Please design the lid under a small servo's electronics. It closes the case and takes the heads of the screws that hold all the shells together. Heights are from the plane the servo stands on; x and y are from the case centre.

The middle shell ends at z 5.9, 40.8 × 20.1 mm with 1.1 mm corners. At each corner a foot hangs 0.8 mm lower; it stops 0.6 mm inside the outer faces and reaches 2.1 mm inward of the screw. The four 2 mm screws stand at (±17.8, ±7.5), with heads 3.2 mm wide between z 0 and 1.5.

A circuit board, 36 × 16.8 mm, has its underside at z 3.2 and parts hanging 1.3 mm below. Its four corners are notched to clear the screw posts: each notch starts 2.4 mm inward of the screw, in x and in y. It is bare at x −8 and 2 beyond y ±7.4, and may be backed there. A rubber grommet, neck 5.6 × 2.7 mm, is trapped at x −20.4, centred on the seam.

Expect dust and grease. 200,000 a year.

A shallow tray does it, injection moulded in PA6-GF30 so that the screw heads don't sink in over time. One straight pull forms everything.

The underside lies at z 0.4, so the servo stands on its screw heads. The floor's top is at z 1.5, which leaves 0.4 mm under the board's tallest parts. Open corner pockets, 2.3 mm in radius, take the heads, with 3.6 mm of plastic above them and 2.3 mm clearance holes.

Recesses round the four feet have 0.1 mm of play a side. That is enough, since this joint locates nothing but the cover. Four small ribs rise to z 3.0, 0.2 mm short of the board: they back it when it is pushed, yet never hold the seam open.

The grommet's notch is 5.6 mm wide and 1.2 mm deep, half of a 2.4 mm opening. Closing the cover therefore squeezes the 2.7 mm neck.

The model, in build123d:

```python
"""Bottom cover."""

from math import radians, tan
from build123d import *

LENGTH, WIDTH, CORNER_R, WALL = 40.8, 20.1, 1.1, 1.2
BASE = 0.4
LOW_SEAM = 5.9
DRAFT, DEEP_DRAFT = 1, 0.5
TONGUE_H = 0.8
TONGUE_R = 0.5
SPIGOT_INSET, SPIGOT_PLAY = 0.6, 0.1  # each side: the lower seam only holds the cover
SCREW_X, SCREW_Y, SCREW_SEAT = 17.8, 7.5, 1.5
SCREW_HOLE = 2.3
POST_R = 2
SCREW_PLACES = [(sx * SCREW_X, sy * SCREW_Y) for sx in (-1, 1) for sy in (-1, 1)]
SEAM_BREAK = 0.15
FOOT_R = 0.4
ROOT_R = 0.4
STACK_PLAY = 0.2  # along a stack of several pieces
FLOOR = 1.5
BEVEL_L, BEVEL_H = 1.5, 2.6
HEAD_POCKET_R = 2.3
LEDGE_XS, LEDGE_W, LEDGE_Y, LEDGE_L = (-8, 2), 0.8, 7.4, 2  # ribs under the board
MOTOR_L = 15
MOTOR_FACE = 19
BOARD_T = 0.8
BOARD_TOP = MOTOR_FACE - MOTOR_L
BOARD_Z = BOARD_TOP - BOARD_T
NOTCH_W = 5.6
NOTCH_H = 2.4


def level(z):
    return Plane.XY.offset(z)


def case_outline(z, inset, radius):
    """The case's rounded rectangle at height z, inset from its size at the lower seam."""
    with BuildSketch(level(z)) as outline:
        RectangleRounded(LENGTH - 2 * inset, WIDTH - 2 * inset, radius)
    return outline.sketch


def corner_fields(z, reach):
    """Four rounded fields that run from `reach` inside each case screw out past the corner."""
    with BuildSketch(level(z)) as fields:
        with Locations([(x + (LENGTH / 4 - reach) * x / SCREW_X, y + (WIDTH / 4 - reach) * y / SCREW_Y) for x, y in SCREW_PLACES]):
            RectangleRounded(LENGTH / 2, WIDTH / 2, reach)
    return fields.sketch


def drafted(outline, to, draft=DRAFT):
    """A level outline drawn up or down to height `to`, narrowing by its draft."""
    solids = []
    for face in outline.faces():
        z = face.center().Z
        solid = Solid.extrude_taper(face if face.normal_at().Z > 0 else -face, (0, 0, abs(to - z)), draft)
        solids.append(solid if to > z else solid.mirror(level(z)))
    return Part(solids)


def room(opening, bottom, inset, draft=DRAFT):
    """The inside of a shell between its four screw posts, from the height of its opening to that of its bottom."""
    posts = corner_fields(bottom, POST_R + abs(bottom - opening) * tan(radians(draft)))
    with BuildPart() as inside:
        add(drafted(case_outline(opening, inset, CORNER_R), bottom, draft))
        fillet(inside.edges().group_by(Axis.Z)[-1 if bottom > opening else 0], ROOT_R)
        add(drafted(posts, opening, draft), mode=Mode.SUBTRACT)
    return inside.part


def spigot_outline(play):
    """The feet of the middle case's four posts, which locate the bottom cover."""
    return case_outline(LOW_SEAM, SPIGOT_INSET - play, TONGUE_R) & corner_fields(LOW_SEAM, POST_R + 0.1 + play)


def discs(z, d, places=((0, 0),)):
    with BuildSketch(level(z)) as outline:
        with Locations(*places):
            Circle(d / 2)
    return outline.sketch


def notch_outline():
    """The grommet's notch, half in the middle case and half in the cover."""
    with BuildSketch(Plane.YZ.offset(-LENGTH / 2 - WALL)) as outline:
        with Locations((0, LOW_SEAM)):
            RectangleRounded(NOTCH_W, NOTCH_H, 0.4)
    return outline.sketch


step = SCREW_SEAT + WALL
with BuildPart() as cover:
    add(drafted(case_outline(LOW_SEAM, 0, CORNER_R), BASE))
    fillet(cover.edges().group_by(Axis.Z)[0], FOOT_R)
    chamfer(cover.edges().group_by(Axis.Z)[-1], SEAM_BREAK)
    # bevelled ends
    with BuildSketch(Plane.XZ):
        Polygon((LENGTH / 2 - 2 * BEVEL_L, BASE - BEVEL_H), (LENGTH / 2 + BEVEL_L, BASE - BEVEL_H), (LENGTH / 2 + BEVEL_L, BASE + 2 * BEVEL_H), align=None)
        mirror(about=Plane.YZ)
    extrude(amount=WIDTH, both=True, mode=Mode.SUBTRACT)
    # tray, narrower at the floor where the bevels and head pockets stand in
    add(room(LOW_SEAM, step, WALL), mode=Mode.SUBTRACT)
    with BuildSketch(level(step + ROOT_R), mode=Mode.PRIVATE) as floor:
        Rectangle(LENGTH - 2 * (WALL + BEVEL_L), WIDTH - 2 * WALL - 0.2)
    add(drafted(floor.sketch, FLOOR) - drafted(corner_fields(FLOOR, HEAD_POCKET_R + WALL), LOW_SEAM), mode=Mode.SUBTRACT)
    extrude(spigot_outline(SPIGOT_PLAY), -TONGUE_H, mode=Mode.SUBTRACT)
    # ribs that back the board, just clear of it
    with BuildSketch(level(FLOOR)):
        with Locations([(x, side * (LEDGE_Y + LEDGE_L / 2)) for x in LEDGE_XS for side in (-1, 1)]):
            Rectangle(LEDGE_W, LEDGE_L)
    extrude(amount=BOARD_Z - STACK_PLAY - FLOOR, taper=DRAFT)
    # open corner pockets for the screw heads
    add(drafted(corner_fields(0, HEAD_POCKET_R), SCREW_SEAT), mode=Mode.SUBTRACT)
    add(drafted(discs(LOW_SEAM, SCREW_HOLE, SCREW_PLACES), 0, DEEP_DRAFT), mode=Mode.SUBTRACT)
    extrude(notch_outline(), 2.5 * WALL, mode=Mode.SUBTRACT)

result = cover.part
```
